Both arms of the waitress figure hang from one crosspiece behind its spine, and the arms carry the tray. I'd like you to design that crosspiece.

The spine is a 30 mm square steel tube, upright; your part joins its rear face at mid-length. Taking that face as zero, each arm arrives from the front with two steel sleeves, 17.9 mm across, that end on it at 42 and 102 mm to the side. A shoulder screw, 10 mm in diameter with a 60 mm shoulder, runs through each from the rear, with its washer and nut in front. Inside your part it passes a second sleeve, 17.9 mm across and 29.5 mm long, as is the arm's. The screws must place the hands within about 0.5 mm.

With someone leaning on the tray, each arm twists you with 47 N m about your length and pulls down with 100 N, 188 mm out. A screen sits 45 mm behind zero, and the torso's sides are 138 mm out. 300 a year.

Twist is the main load, and a closed tube takes it best. A 30 × 2.5 mm square tube in mild steel sees about 12 MPa of shear from 47 N m between its holes, and its flat faces suit both the spine and the sleeves. I saw it to 232 mm, which ends 5 mm beyond the outer sleeves and well inside the torso.

The two walls are drilled differently. The rear one has 18 mm holes, through which the inner sleeves go in until they stand on the inside of the front wall. They stick out 2 mm behind, where they are welded, so both walls carry the arm. The front wall has 10.02 mm holes, reamed in line with the sleeves after welding because heat would pull them out of place. These fit the screws' ground shoulders and set the arms' position.

Wall and two sleeves make 61.5 mm, more than the 60 mm shoulder, so the nut clamps steel and doesn't bottom on the shoulder.

The part in build123d (millimetres):

```python
"""Shoulder bar. The bolts' sleeves pass its rear wall and bear inside the front one.

Drawn on end, with its length along z and its rear towards +y. The spine's rear face, the brief's zero, is at y = -15, and the bar's mid-length at z = 116.
"""

from build123d import *

LOW = (Align.CENTER, Align.CENTER, Align.MIN)
HIGH = (Align.CENTER, Align.CENTER, Align.MAX)
HANDS = (1, -1)  # left, right
SPINE, SPINE_WALL = 30, 2.5
BAR_L = 232
ARM_BOLT_X = (42, 102)
ARM_BOLT_REAM = 10.02
ARM_SLEEVE = (18, 29.5)


def facing(point, way):
    """A place whose z points the given way."""
    return Plane(origin=tuple(point), z_dir=tuple(way)).location


def square_tube(size, wall, length):
    with BuildPart() as tube:
        with BuildSketch():
            RectangleRounded(size, size, 2 * wall)
            RectangleRounded(size - 2 * wall, size - 2 * wall, wall, mode=Mode.SUBTRACT)
        extrude(amount=length)
    return tube.part


BAR_HOLES = [BAR_L / 2 + hand * x for hand in HANDS for x in ARM_BOLT_X]

with BuildPart() as bar:
    add(square_tube(SPINE, SPINE_WALL, BAR_L))
    with Locations(*[facing((0, 0, z), (0, 1, 0)) for z in BAR_HOLES]):
        Cylinder(ARM_BOLT_REAM / 2, SPINE, align=HIGH, mode=Mode.SUBTRACT)
        Cylinder(ARM_SLEEVE[0] / 2, SPINE, align=LOW, mode=Mode.SUBTRACT)

result = bar.part
```
